A small camera watches crop rows from above a field robot. It stands on a pole beside the robot's aluminium mast. Branches catch it now and then; the mast should survive that, and the repair should be cheap. Heights are from the ground.

- Two plastic saddles on the mast, each 40 mm high, centred at 882 and 1,085, with round seats for 25 mm. Each has one 4 x 25 screw, from behind, that goes 18 mm into the pole.
- Camera bracket: a 25 mm round seat from 1,569 to 1,641, with two such screws from the front at 1,615 and 1,633.
- Camera and bracket: about 0.25 kg, at 1,585.
- A hand may pull there with 100 N.
- Top at 1,900 at most.
- Rain and sun. 50 a year.

The pole should be the cheap part that fails, so it is an ash dowel, which takes wood screws. It is sawn to 880 mm, drilled in a jig and oiled.

A pull of 100 N at the camera bends the pole with 50 N·m at the upper saddle's screw. There the 25 mm section has lost a 2.8 mm hole, and the stress is 40 MPa. Ash breaks near 100 MPa, so it takes a hand but gives way at around 250 N. The screws may pull out first, which is as cheap to mend.

Four 2.8 mm pilot holes run through the pole, all in one direction, at 32, 235, 765 and 783 mm from its foot. They stop the screws from splitting the wood and line the camera up with the saddles.

The pole reaches from 850 to 1,730 mm. The 89 mm above the bracket let the camera be set higher with new pilot holes.

The model, in build123d:

```python
"""Camera pole. z runs up from its foot, which is 850 above the ground."""

from build123d import *

POLE_D = 25
POLE_Z = (850, 1730)
CLAMP_Z = (862, 1065)
CLAMP_H = 40
HEAD_Z = 1585
BOTTOM = (Align.CENTER, Align.CENTER, Align.MIN)


def holes(places, diameter, plane=Plane.XY, depth=8):
    with Locations(plane), Locations(*places):
        Hole(diameter / 2, depth)


BRACKET_SCREW_Z = (HEAD_Z + 30, HEAD_Z + 48)
POLE_SCREW_Z, PILOT_D = (*[z + CLAMP_H / 2 for z in CLAMP_Z], *BRACKET_SCREW_Z), 2.8  # pilot holes

with BuildPart() as pole:
    Cylinder(POLE_D / 2, POLE_Z[1] - POLE_Z[0], align=BOTTOM)
    holes([(0, z - POLE_Z[0]) for z in POLE_SCREW_Z], PILOT_D, Plane.YZ, POLE_D)

result = pole.part
```
